In a delivery robot the moulded liner of the cargo bay stands on a metal floor plate with a 3 mm upright flange at its front. The flange's foot must be tied to the plate in two places.

- Datum: the line where the flange's rear face meets the floor, at the middle of the joint.
- The flange has a 4.5 mm hole 15 mm above the datum; its screw, an M4, comes from the front, and behind the flange there is no room to hold a nut.
- The floor has an M4 thread 15 mm behind the datum, reached from above.
- A rubber cap in the floor leaves 18 mm to one side of the datum. The bay's underside is 46 mm up.
- In a 2 m/s² stop the 20 kg load pulls forward with 40 N, shared by both joints.
- 4,000 a year.

Two faces at a right angle with one screw in each call for a piece of angle. Extruded aluminium angle, 25 × 25 × 4 mm, is sawn to length and drilled; it needs neither bending nor a coat indoors.

The upright leg is tapped M4, because no nut can be held behind it, and 4 mm gives nearly six turns. The lying leg has a 4.5 mm clearance hole, since the floor carries that thread. Both holes sit 15 mm from the outer corner, so one drilling stop serves both.

At 30 mm long it reaches 15 mm to each side, inside the 18 mm that the rubber cap leaves. The load is small: 20 N, 15 mm up, puts about 4 MPa in the leg.

CAD program (CadQuery, mm):

```python
"""Bay angle."""

import cadquery as cq

CLEAR = {2: 2.4, 3: 3.4, 4: 4.5, 5: 5.5, 6: 6.6, 8: 9}  # clearance holes, ISO 273 medium
ANGLE = (30, 25, 4)
ANGLE_HOLE = 15

length, leg, wall = ANGLE
angle = (
    cq.Workplane("YZ")
    .polyline([(0, 0), (leg, 0), (leg, wall), (wall, wall), (wall, leg), (0, leg)])
    .close()
    .extrude(length / 2, both=True)
)
angle = angle.cut(cq.Workplane("XY").center(0, ANGLE_HOLE).circle(CLEAR[4] / 2).extrude(wall))
angle = angle.cut(cq.Workplane("XZ").center(0, ANGLE_HOLE).circle(4 / 2).extrude(-wall))

result = angle
```
